- The lower rear body panel of a robotic mower, from wheel arch to wheel arch round the tail. It hangs from the top cover and moves with it, 8 mm lengthwise and 6 mm sideways each way.
- Datum: ground under the drive axle's middle, y to the tail, z up, mm.
- Cover: its lower edge runs through (y, z) 88, 151.6; 132, 185.6; 280, 205.6. Six bosses, 7.8 across with 3.2 cored holes, end at (±176, 119, 166), (±141, 212, 188) and (±70, 329, 197).
- Drive wheels: 220 across, axle at z 110, reaching out to x ±190.
- Casters: sweep a 64 radius round (±98, 314), up to z 80.
- Knocks: 9.4 kg backing into a tree at 0.38 m/s, about 0.7 J.
- Full sun, rain, hosing. No painting.
- 50,000 a year.

The panel is seen, knocked and left in the sun unpainted. ASA keeps its colour outdoors and takes a texture straight from the cavity, so it is injection moulded with a 3 mm wall.

The cover's six bosses stand inboard of the wall, so the skirt reaches them with cups on 12 mm wide bridges from its upper rim. Each cup is 9 mm inside, 0.6 mm clear of the 7.8 mm boss all round, and a 2.5 mm floor takes the screw from below. The screws stay out of sight.

The skin stands 1 mm proud of the cover, with a 0.6 mm gap at the seam. Small differences between the two mouldings then do not show as a step that comes and goes.

The hem rises from about z 48 at the wheel arches to 56 at the tail. Centred or pushed sideways, the walls stay outside the casters' sweep. Pushed 8 mm forward, the tail wall just enters it, but then the mower is reversing and the casters point to the nose. A flat, 12 x 2.8 mm above the hem's edge, low on the tail gives the gate a clean face to be cut from.

CAD program (FreeCAD, mm):

```python
"""Rear skirt."""

import math
import FreeCAD as App
import Part
from FreeCAD import Vector

WALL = 3
SKIRT_PROUD = 1
FLANK = [
    [(0, -221, 20), (0, -217, 70), (0, -211, 114), (0, -207, 143), (0, -196, 161), (0, -177, 188)],
    [(45, -217, 20), (45, -213, 72), (45, -207, 119), (45, -202, 147), (44, -191, 165), (42, -172, 192)],
    [(92, -206, 20), (91, -202, 78), (90, -194, 132), (88, -189, 155), (85, -181, 172), (78, -164, 199)],
    [(138, -190, 20), (135, -185, 82), (129, -177, 143), (125, -173, 164), (118, -165, 181), (107, -150, 207)],
    [(177, -165, 20), (174, -160, 86), (165, -152, 153), (157, -148, 175), (144, -142, 194), (126, -131, 218)],
    [(201, -126, 20), (198, -123, 90), (189, -116, 163), (179, -111, 189), (163, -105, 211), (141, -98, 234)],
    [(211, -72, 20), (209, -70, 95), (203, -66, 174), (192, -63, 203), (173, -60, 226), (150, -56, 248)],
    [(214, -15, 20), (212, -15, 100), (206, -15, 182), (197, -15, 212), (180, -15, 236), (158, -15, 258)],
    [(216, 45, 20), (213, 40, 100), (207, 33, 184), (199, 29, 214), (186, 25, 240), (167, 22, 262)],
    [(216, 104, 20), (213, 90, 100), (208, 72, 178), (201, 62, 211), (190, 52, 239), (173, 44, 263)],
    [(214, 138, 20), (211, 126, 98), (206, 101, 173), (200, 85, 208), (189, 68, 236), (172, 55, 261)],
    [(208, 154, 20), (203, 144, 98), (196, 121, 170), (187, 103, 205), (173, 84, 232), (156, 69, 258)],
    [(199, 170, 20), (192, 162, 98), (181, 143, 168), (167, 128, 202), (148, 112, 229), (130, 98, 256)],
    [(195, 204, 20), (188, 198, 98), (175, 186, 166), (159, 178, 200), (135, 168, 228), (114, 158, 254)],
    [(192, 256, 20), (186, 252, 98), (171, 242, 164), (154, 234, 199), (131, 225, 228), (109, 215, 254)],
    [(186, 315, 20), (179, 310, 98), (162, 295, 162), (145, 285, 197), (126, 274, 226), (105, 262, 252)],
    [(168, 359, 20), (160, 352, 98), (143, 335, 160), (127, 323, 194), (109, 310, 223), (91, 295, 249)],
    [(127, 384, 20), (121, 378, 98), (108, 362, 160), (96, 348, 193), (82, 333, 222), (68, 316, 248)],
    [(66, 392, 20), (63, 387, 98), (56, 372, 160), (50, 358, 193), (43, 342, 222), (35, 325, 248)],
    [(0, 394, 20), (0, 389, 98), (0, 374, 160), (0, 360, 193), (0, 344, 222), (0, 327, 248)],  # the tail
]
ARCH = [(-107, 10), (-101, 60), (-97, 104), (-90, 136), (-79, 161), (-57, 176), (-18, 184), (20, 188), (46, 186), (67, 176), (84, 157), (97, 128), (108, 95), (117, 58), (124, 10)]
REAR_SEAM = [(76, 135), (88, 151), (103, 171), (132, 185), (181, 194), (280, 205), (470, 211)]
REAR_HEM = [(60, 46), (470, 58)]
WAIST_DEPTH = 7
WAIST = [(420, 100, 13), (330, 100, 13), (270, 102, 14), (238, 114, 24), (222, 148, 44), (230, 180, 50), (275, 192, 52), (330, 192, 52), (420, 192, 52)]
REAR_FIXINGS = [(176, 119, 166), (141, 212, 188), (70, 329, 197)]
TAB = 2.5
REAR_LAND = (395, 55, 12, 3.6)
BIG_CLEAR = 4.4


def both(points):
    """The places on the right side and their twins on the left."""
    return [(side * p[0], *p[1:]) for side in (-1, 1) for p in points]


def boss(place, d, z0, z1, draft=0):
    """A round solid, d across at z0, that narrows by the draft toward z1."""
    base, way, h = Vector(*place) + Vector(0, 0, z0), Vector(0, 0, z1 - z0), abs(z1 - z0)
    if draft:
        return Part.makeCone(d / 2, d / 2 - h * math.tan(math.radians(draft)), h, base, way)
    return Part.makeCylinder(d / 2, h, base, way)


def rib(a, b, t, z0, z1):
    """A rib from a to b, between the heights z0 and z1."""
    box = Part.makeBox(math.dist(a, b), t, z1 - z0, Vector(0, -t / 2, z0))
    box.rotate(Vector(0, 0, 0), Vector(0, 0, 1), math.degrees(math.atan2(b[1] - a[1], b[0] - a[0])))
    box.translate(Vector(a[0], a[1], 0))
    return box


def across(curve, corners=(), lift=0, smooth=True, half=290):
    """A side profile of (y, z), drawn right across the mower."""
    points = [Vector(0, y, z + lift) for y, z in curve]
    if smooth:
        spline = Part.BSplineCurve()
        spline.interpolate(points)
        edges = [spline.toShape()]
    else:
        edges = Part.makePolygon(points).Edges
    rest = Part.makePolygon([points[-1], *[Vector(0, y, z) for y, z in corners], points[0]])
    face = Part.Face(Part.Wire(edges + rest.Edges))
    return face.extrude(Vector(half, 0, 0)).fuse(face.extrude(Vector(-half, 0, 0))).removeSplitter()


def through(points, closed=False):
    curve = Part.BSplineCurve()
    curve.interpolate(
        Points=[Vector(*p) for p in points],
        PeriodicFlag=closed,
        Parameters=[float(k) for k in range(len(points) + closed)],
    )
    return curve


def weave(points, steps, closed=False):
    """Points on the smooth curve through the given ones, so many to each span."""
    curve = through(points, closed)
    return [tuple(curve.value(k / steps)) for k in range((len(points) - 1 + closed) * steps + (not closed))]


def ease(value, start, end):
    """Rises smoothly from 0 at start to 1 at end."""
    t = min(max((value - start) / (end - start), 0), 1)
    return t * t * (3 - 2 * t)


def read_off(line, value, axis=0):
    """The point of a finely drawn line that has this value on that axis."""
    k = min(max(sum(p[axis] <= value for p in line), 1), len(line) - 1)
    a, b = line[k - 1], line[k]
    return tuple(p + (q - p) * (value - a[axis]) / (b[axis] - a[axis]) for p, q in zip(a, b))


def blend(line, u, v):
    """0 on a line of (u, v, width) and to its left, rising smoothly to 1 at that width to its right."""
    gaps = [math.hypot(u - p[0], v - p[1]) for p in line]
    near = min(gaps)
    shares = [math.exp((near - gap) / 4) for gap in gaps]
    width = sum(share * p[2] for share, p in zip(shares, line)) / sum(shares)
    k = gaps.index(near)
    a, b = line[max(k - 1, 0)], line[min(k + 1, len(line) - 1)]
    inside = ((u - a[0]) * (b[1] - a[1]) - (v - a[1]) * (b[0] - a[0])) / math.hypot(b[0] - a[0], b[1] - a[1])
    return ease(inside, 0, width)


def outlines(levels, steps, first, last):
    """The flank at each level, from one station to another."""
    rows = [row + [(x * 0.8, y * 0.7 + 20, z / 2 + 180)] for row in FLANK for x, y, z in row[-1:]]
    rows += [[(-x, y, z) for x, y, z in row] for row in rows[-2:0:-1]]
    columns = list(zip(*(weave(ring, steps, closed=True) for ring in zip(*rows))))
    lines = [weave(column, 40) for column in columns[first * steps:last * steps + 1]]
    return [[read_off(line, z, 2) for line in lines] for z in levels]


def inset(rows, depth):
    """Level outlines moved inward, square to the surface that they span, by a depth or by depth(x, y, z)."""
    moved = []
    for i, row in enumerate(rows):
        below, above, n = rows[max(i - 1, 0)], rows[min(i + 1, len(rows) - 1)], len(row)
        moved.append([])
        for j, (x, y, z) in enumerate(row):
            a, b = row[max(j - 1, 0)], row[min(j + 1, n - 1)]
            nx, ny = (a[1] - b[1]) / math.dist(a, b), (b[0] - a[0]) / math.dist(a, b)
            lean = ((above[j][0] - below[j][0]) * nx + (above[j][1] - below[j][1]) * ny) / (above[j][2] - below[j][2])
            d = (depth(x, y, z) if callable(depth) else depth) * math.hypot(1, lean)
            moved[-1].append((x + nx * d, y + ny * d, z))
    return moved


def tail_skin():
    waist = weave(WAIST, 8)
    return inset(outlines(range(39, 220, 5), 3, 8, 30), lambda x, y, z: WAIST_DEPTH * blend(waist, y, z) - SKIRT_PROUD)


def line(a, b):
    return Part.makeLine(Vector(*a), Vector(*b))


def skirt_body(skin, wall=0):
    """All that a skirt's skin wraps, or the room so far inside it."""
    wires = [Part.Wire([through(row).toShape(), line(row[-1], row[0])]) for row in inset(skin, wall)]
    return Part.makeLoft(wires, True, False, False, 8)


def skirt_wall(skin):
    wires = [
        Part.Wire([through(a).toShape(), line(a[-1], b[-1]), through(b[::-1]).toShape(), line(b[0], a[0])])
        for a, b in zip(skin, inset(skin, WALL))
    ]
    return Part.makeLoft(wires, True, False, False, 8)


def under_rear_seam(lift=0):
    return across(REAR_SEAM, [(REAR_SEAM[-1][0], 0), (REAR_SEAM[0][0], 0)], lift)


def under_hem(hem):
    return across(hem, [(hem[-1][0], 0), (hem[0][0], 0)], smooth=False)


def rear_cups():
    """The cups that take the cover's bosses, each on a bridge from the skirt's rim: (their outsides, their hollows)."""
    places = both(REAR_FIXINGS)
    bridges = Part.makeCompound([
        rib((x, y), (x + way[0], y + way[1]), 12, 160, 215)
        for (x, y, z), way in zip(places, both([(20, 12), (28, 0), (6, 28)]))
    ])
    cups = bridges.cut(under_rear_seam(-WALL)).multiFuse([boss(p, 13.6, -TAB, 30, -2) for p in places])
    hollows = [boss(p, 9, 0, 32, -2) for p in places]
    hollows += [boss(p, BIG_CLEAR, 0, -TAB - 1) for p in places]
    return cups, hollows


def rear_wall(cups):
    skin = tail_skin()
    cups = cups.common(skirt_body(skin, WALL / 2))
    y, z, width, height = REAR_LAND
    land = rib((0, y - WALL / 2), (0, y), width, z, z + height)
    return skirt_wall(skin).multiFuse([cups, land])


cups, hollows = rear_cups()
skirt = rear_wall(cups).common(under_rear_seam())
skirt = skirt.cut([across(ARCH), under_hem(REAR_HEM), *hollows])

result = skirt
Part.show(result)
```
